The housing carries the driven belt pulley of a linear axis and the customer's gearbox. Sizes are from the pulley's axis and the belt's middle plane.

Two bearings, 60 × 95 × 18 mm, lie 27 to 45 mm either side of the middle plane, each loaded with up to 6.3 kN. Between them turns a sprocket 51 mm wide, 87.4 across bare and 92 with its belt. The pulley must go in as one unit. The belt leaves toward an end plate, 60 mm from the axis, as two strands 89 mm apart.

The end plate's M8 screws are at ±34 in height and ±36.5 along the axis, with two 6 mm pins at ±18 and ∓36.5, plus being up and toward the blank cover. On one side a flange that centres the gearbox is held by M5 screws at ±30 along the beam and ±50 in height; the other side has a blank cover. M8 screws on a 100 mm square enter both sides. Flange and cover each have a ring-shaped pilot, 100 mm across and 3 mm long, that goes into the housing round the bearing; the plate's face within it stops the outer ring.

Temperature is 10 to 40 °C, and we build 200 a year.

At 200 a year I mill this from solid 6061-T6, as a block 120 × 120 × 90 mm. The width puts the bearings' outer faces level with its sides.

The two seats are bored in one pass, so they line up. They are 95 K7, a close fit, because aluminium grows more than the steel ring when warm. The bare sprocket, 87.4 mm across, passes through them, so the pulley can be built on the bench.

Each side has a 100 mm register, 3.3 mm deep, round the bearing. The gearbox side's register is cut in the same set-up as the seats, so the flange sits true to the pulley.

Inside, a chamber 100 mm across and 54 mm wide leaves 4 mm outside the belt's back. A mouth 98 mm high lets both strands out toward the end plate. The M8 threads are 16 mm deep, twice their diameter, as suits aluminium.

CAD program (FreeCAD, mm):

```python
"""Drive housing. z along the pulley's axis toward the blank cover, y up."""

import math

import FreeCAD as App
import Part
from FreeCAD import Vector

TAP_DRILL = {4: 3.3, 5: 4.2, 6: 5, 8: 6.8}
TAP_ROOM = 3  # drilled beyond a blind thread
REAM_ROOM = 1  # drilled beyond a reamed seat
REAM_STOCK = 0.2
LEAD_IN = 0.5
DOWEL_D = 6
DOWEL_SEAT = 8
DOWEL_FIT = 0.02
DOWEL_TIGHT = DOWEL_D - DOWEL_FIT
HEAD, HEAD_W, HEAD_R = 120, 90, 10
GEARBOX_HOLES = [(x, y) for x in (-50, 50) for y in (-50, 50)]
GEARBOX_THREAD, GEARBOX_DRILL = 16, 18
FLANGE_HOLES = [(x, y) for x in (-30, 30) for y in (-50, 50)]
FLANGE_THREAD = 13
HEAD_SCREWS = [(y, z) for y in (-36.5, 36.5) for z in (-34, 34)]
HEAD_DOWELS = [(-36.5, -18), (36.5, 18)]
HEAD_THREAD = 16
CHAMBER_D, CHAMBER_W, MOUTH_H, MOUTH_R = 100, 54, 98, 6.5
DRIVE_BEARING = (60, 95, 18)  # 6012: bore, outside diameter, width
HOUSING_BORE = DRIVE_BEARING[1] - 0.01  # seat 95 K7, as aluminium loosens when warm
REGISTER_D = 100
REGISTER_L = 3.3


def stepped_hole(d, depth, pilot_d, pilot_depth):
    down = Vector(0, 0, -1)
    hole = Part.makeCylinder(d / 2, depth, Vector(0, 0, 0), down)
    pilot = Part.makeCylinder(pilot_d / 2, pilot_depth, Vector(0, 0, 0), down)
    return hole.fuse(pilot).removeSplitter()


def tapped_hole(d, depth, drilled=None):
    return stepped_hole(d, depth, TAP_DRILL[d], drilled or depth + TAP_ROOM)


def ream_drill(d):
    return round(d - REAM_STOCK, 1)


def reamed_hole(d, depth):
    return stepped_hole(d, depth, ream_drill(d), depth + REAM_ROOM)


def head_outline():
    """About the pulley's axis, with the end plate toward +x."""
    h = HEAD / 2
    c = h - HEAD_R
    m = c + HEAD_R * math.sqrt(0.5)
    edges = [
        Part.LineSegment(Vector(-c, -h, 0), Vector(h, -h, 0)),
        Part.LineSegment(Vector(h, -h, 0), Vector(h, h, 0)),
        Part.LineSegment(Vector(h, h, 0), Vector(-c, h, 0)),
        Part.Arc(Vector(-c, h, 0), Vector(-m, m, 0), Vector(-h, c, 0)),
        Part.LineSegment(Vector(-h, c, 0), Vector(-h, -c, 0)),
        Part.Arc(Vector(-h, -c, 0), Vector(-m, -m, 0), Vector(-c, -h, 0)),
    ]
    return Part.Face(Part.Wire([e.toShape() for e in edges]))


def placed(shape, placement):
    return shape.transformed(placement.toMatrix())


housing = head_outline().extrude(Vector(0, 0, HEAD_W))
housing.translate(Vector(0, 0, -HEAD_W / 2))
cover_face = App.Placement(Vector(0, 0, HEAD_W / 2), App.Rotation())
flange_face = App.Placement(Vector(0, 0, -HEAD_W / 2), App.Rotation(Vector(1, 0, 0), 180))

housing = housing.cut(Part.makeCylinder(HOUSING_BORE / 2, HEAD_W, Vector(0, 0, -HEAD_W / 2)))
for face in (cover_face, flange_face):
    register = Part.makeCylinder(REGISTER_D / 2, REGISTER_L, Vector(0, 0, 0), Vector(0, 0, -1))
    housing = housing.cut(placed(register, face))

mouths = []
for radius in (HOUSING_BORE / 2, REGISTER_D / 2):
    rims = [e for e in housing.Edges if isinstance(e.Curve, Part.Circle) and abs(e.Curve.Radius - radius) < 1e-4]
    rims.sort(key=lambda e: e.CenterOfMass.z)
    mouths += [rims[0], rims[-1]]
housing = housing.makeChamfer(LEAD_IN, mouths)

housing = housing.cut(Part.makeCylinder(CHAMBER_D / 2, CHAMBER_W, Vector(0, 0, -CHAMBER_W / 2)))
mouth = Part.makeBox(HEAD / 2, MOUTH_H, CHAMBER_W, Vector(0, -MOUTH_H / 2, -CHAMBER_W / 2))
mouth = mouth.makeFillet(MOUTH_R, [e for e in mouth.Edges if e.BoundBox.XLength > 1])
housing = housing.cut(mouth).removeSplitter()

holes = []
for face in (cover_face, flange_face):
    for x, y in GEARBOX_HOLES:
        spot = face * App.Placement(Vector(x, y, 0), App.Rotation())
        holes.append(placed(tapped_hole(8, GEARBOX_THREAD, GEARBOX_DRILL), spot))
for x, y in FLANGE_HOLES:
    spot = flange_face * App.Placement(Vector(x, y, 0), App.Rotation())
    holes.append(placed(tapped_hole(5, FLANGE_THREAD), spot))
toward_plate = App.Rotation(Vector(0, 1, 0), 90)
for y, z in HEAD_SCREWS:
    holes.append(placed(tapped_hole(8, HEAD_THREAD), App.Placement(Vector(HEAD / 2, z, -y), toward_plate)))
for y, z in HEAD_DOWELS:
    holes.append(placed(reamed_hole(DOWEL_TIGHT, DOWEL_SEAT), App.Placement(Vector(HEAD / 2, z, -y), toward_plate)))
housing = housing.cut(holes).removeSplitter()

result = housing
Part.show(result)
```
